Give the drive wheel of a 2.2 kg robot vacuum its grip. The rolling diameter is 65 mm.

The wheel's ABS rim is 14.8 mm wide. It measures 57.1 mm across beside its outer flange and tapers to 56.8 mm at the open side. The flange is 60 mm across. Twelve rounded splines stand 0.55 mm proud of the rim; they start at the flange and end 2 mm short of the open side.

Each wheel carries up to 10.8 N and drives with up to 0.3 N m. It runs on tiles, wood and short rugs, and has to pull itself over door strips 10 mm high. It must not creep round the rim or come off sideways. Expect dust, hair and the odd damp floor. Two per robot, 200,000 a year.

At 0.3 N m the tread pulls with 0.3 / 0.0325 = 9.2 N, nearly the whole wheel load, so grip decides the piece. A stretched-on rubber ring could creep. I injection-mould thermoplastic elastomer straight onto the finished wheel, where it flows round the twelve splines. They share about 10 N, under 1 N each, so the drive doesn't depend on the bond alone.

The ring is about 4 mm thick and fills the rim's 14.8 mm width up to the flange. The flange keeps it from coming off outward. Toward the open side the rim and splines taper and nothing hooks the ring, so there the bond has to hold it: the elastomer must be a grade made to bond to ABS, which ordinary grades hardly do.

For door strips the tread needs edges that hook. Two rows of 20 grooves, 1.5 mm deep and 3.4 mm wide at the surface, are staggered by half a pitch, so that one row has a block where the other has a gap. At least 1.9 mm of elastomer remains under a groove, even over a spline.

Each groove runs from the middle out to its own side. The mould parts between the rows and both halves draw along the axle, without slides.

The part in CadQuery (millimetres):

```python
"""Tyre."""

import cadquery as cq

DRAFT = 0.6
TYRE_D = 65
TYRE_W = 16
TRACK = 246
RIM_D = 57
TREADS = 20
ARM_Y = 94

WHEEL_Z = (TRACK - TYRE_W) / 2 - ARM_Y

top = WHEEL_Z + TYRE_W - 1.2
middle, half = WHEEL_Z + (TYRE_W - 1.2) / 2, (TYRE_W - 1.2) / 2

tyre = cq.Workplane("XY", origin=(0, 0, middle)).circle(TYRE_D / 2).extrude(half, both=True)

# The rim, with the splines that key the tyre.
rim_plane = cq.Plane(origin=(0, 0, top), xDir=(1, 0, 0), normal=(0, 0, -1))
rim = cq.Workplane(rim_plane).circle((RIM_D + 0.1) / 2).extrude(top - WHEEL_Z, taper=DRAFT)
splines = (
    cq.Workplane(rim_plane)
    .polarArray(RIM_D / 2 - 0.4, 0, 360, 12)
    .circle(1)
    .extrude(top - WHEEL_Z - 2, taper=DRAFT)
)
tyre = tyre.cut(rim).cut(splines)  # it is moulded onto the wheel

for row in (0, 1):
    groove = (
        cq.Workplane("XY")
        .polyline([(-1.5, -1.2), (1, -2), (1, 2), (-1.5, 1.2)])
        .close()
        .extrude(half if row else -half)
        .val()
    )
    grooves = (
        cq.Workplane("XY", origin=(0, 0, middle))
        .polarArray(TYRE_D / 2, 360 * row / 2 / TREADS, 360, TREADS)
        .eachpoint(lambda loc: groove.moved(loc), useLocalCoordinates=True)
    )
    tyre = tyre.cut(grooves)

result = tyre
```
